An oven's electrics lie under an opening in its top. Design the cover.

- Datum: top surface, middle of the opening's front edge; y rearward, z up.
- The opening is 420 wide and 410 long, in 1 mm sheet. The cover lies flush in it.
- A fixed strip, 1.5 thick, lies under the front edge: top at z -1, reaching to y 13 across the full width. It must carry the cover's front and hold it down.
- At the rear, a support at z -3 takes two M4 button-head screws at x ±125, y 397, with 8 mm toothed washers 0.5 thick that earth the cover. The heads are 2.2 high and may stand up to 1 mm proud.
- Removed for service with one screwdriver; there are no screws at the front.
- Free depth under the top: 15.
- Handling loads only. Indoors.
- 2,000 a year.

With screws only at the rear, the front has to hook in. I use a sheet of 1 mm DC01, 419 x 409, which leaves 0.5 mm all round. Its front edge lies on the strip.

Both sides are bent down 10 mm, which stiffens the sheet. At the front of each skirt a 10 mm nose reaches under the strip with 0.85 mm of play and a 7 mm overlap. The cover goes in with its rear slightly raised, slides forward and drops. The skirts stop 16 mm short of both ends of the opening; in front, that room holds the noses.

The support lies 3 mm down, so two dimples, 2 deep with a 9 mm floor, bring the sheet onto it. They also sink the screws: washer and head stand 0.7 proud. The holes are 4.5.

Dimples suit a punch press, which cuts the outline in the same set-up. Bending and powder coating follow.

The part in build123d (millimetres):

```python
"""Lid. Lies flush in the opening. Origin: on its top, 35 mm behind the middle of the opening's front edge, so that y here is the brief's y less 35."""

from build123d import *

WIDTH = 480
DEPTH = 395
SIDE = WIDTH / 2
FASCIA_D = 65
SHEET = 1
FOLD = 2 * SHEET  # outside radius of a casing bend
M4_CLEAR = 4.5
RIM, RIM_REAR, LID_GAP, LID_SKIRT, LID_RELIEF = 30, 20, 0.5, 10, 16
LID_FRONT, LID_REAR = RIM - FASCIA_D, DEPTH - RIM_REAR
LEDGE_T = 1.5
NOSE_L, NOSE_DOWN = 10, SHEET + LEDGE_T + 0.85  # the skirts' noses, which hook under the ledge
LID_SCREW_X, LID_SCREW_Y, DIMPLE_D, DIMPLE_H = 125, 362, 9, 2
LID_SCREWS = [(s * LID_SCREW_X, LID_SCREW_Y) for s in (-1, 1)]
DOWN = (Align.CENTER, Align.CENTER, Align.MAX)


def front(y):
    """Sketch in x, z; extrudes toward the viewer."""
    return Plane.XZ.offset(-y)


def outline(points):
    """A face through corners (u, v), or (u, v, radius) where they are rounded."""
    corners = [p[:2] for p in points]
    if sum(a[0] * b[1] - a[1] * b[0] for a, b in zip(corners, corners[1:] + corners[:1])) < 0:
        corners.reverse()
    with BuildSketch() as face:
        Polygon(*corners, align=None)
        for u, v, radius in (p for p in points if len(p) == 3):
            fillet(face.vertices().sort_by_distance((u, v, 0))[0], radius)
    return face.sketch


def bent(points, t, r=None):
    """Section of a folded strip. The points run along one face, and the metal lies to their left; a third number is that bend's own radius."""
    path, insides = [Vector(p[:2]) for p in points], [p[2] if len(p) == 3 else r or t for p in points]
    ways = [(b - a).normalized() for a, b in zip(path, path[1:])]
    near, far = [], []
    for p, r, a, b in zip(path, insides, ways[:1] + ways, ways + ways[-1:]):
        q = p + Vector(-a.Y - b.Y, a.X + b.X) * (t / (1 + a.dot(b)))
        turn = a.cross(b).Z
        radii = ((), ()) if abs(turn) < 1e-9 else ((r + t,), (r,)) if turn > 0 else ((r,), (r + t,))
        near.append((p.X, p.Y, *radii[0]))
        far.append((q.X, q.Y, *radii[1]))
    return outline(near + far[::-1])


def lid_plate():
    half = SIDE - RIM - LID_GAP
    with BuildPart() as lid:
        with BuildSketch():
            with Locations((0, (LID_FRONT + LID_REAR) / 2)):
                RectangleRounded(2 * half, LID_REAR - LID_FRONT - 2 * LID_GAP, 0.5)
        extrude(amount=-SHEET)
        start, end = LID_FRONT + LID_RELIEF, LID_REAR - LID_RELIEF  # the side skirts, with a relief at each end
        with Locations(*[(s * half, (start + end) / 2, 0) for s in (-1, 1)]):
            Box(2 * FOLD + SHEET, end - start + 2 * SHEET, 2 * SHEET, mode=Mode.SUBTRACT)
        extrude(front(end) * bent([(half, -LID_SKIRT), (half, 0), (-half, 0), (-half, -LID_SKIRT)], SHEET), end - start)
        with Locations(*[(s * (half - SHEET / 2), start - NOSE_L / 2, -NOSE_DOWN) for s in (-1, 1)]):
            Box(SHEET, NOSE_L, LID_SKIRT - NOSE_DOWN, align=DOWN)
    return lid.part


with BuildPart() as lid:
    add(lid_plate())
    with Locations(*[(x, y, -SHEET) for x, y in LID_SCREWS]):  # dimples sink the two screws
        Cone(DIMPLE_D / 2, DIMPLE_D / 2 + DIMPLE_H, DIMPLE_H, align=DOWN)
    with Locations(*LID_SCREWS):
        Cone(DIMPLE_D / 2, DIMPLE_D / 2 + DIMPLE_H, DIMPLE_H, align=DOWN, mode=Mode.SUBTRACT)
        Hole(M4_CLEAR / 2)

result = lid.part
```
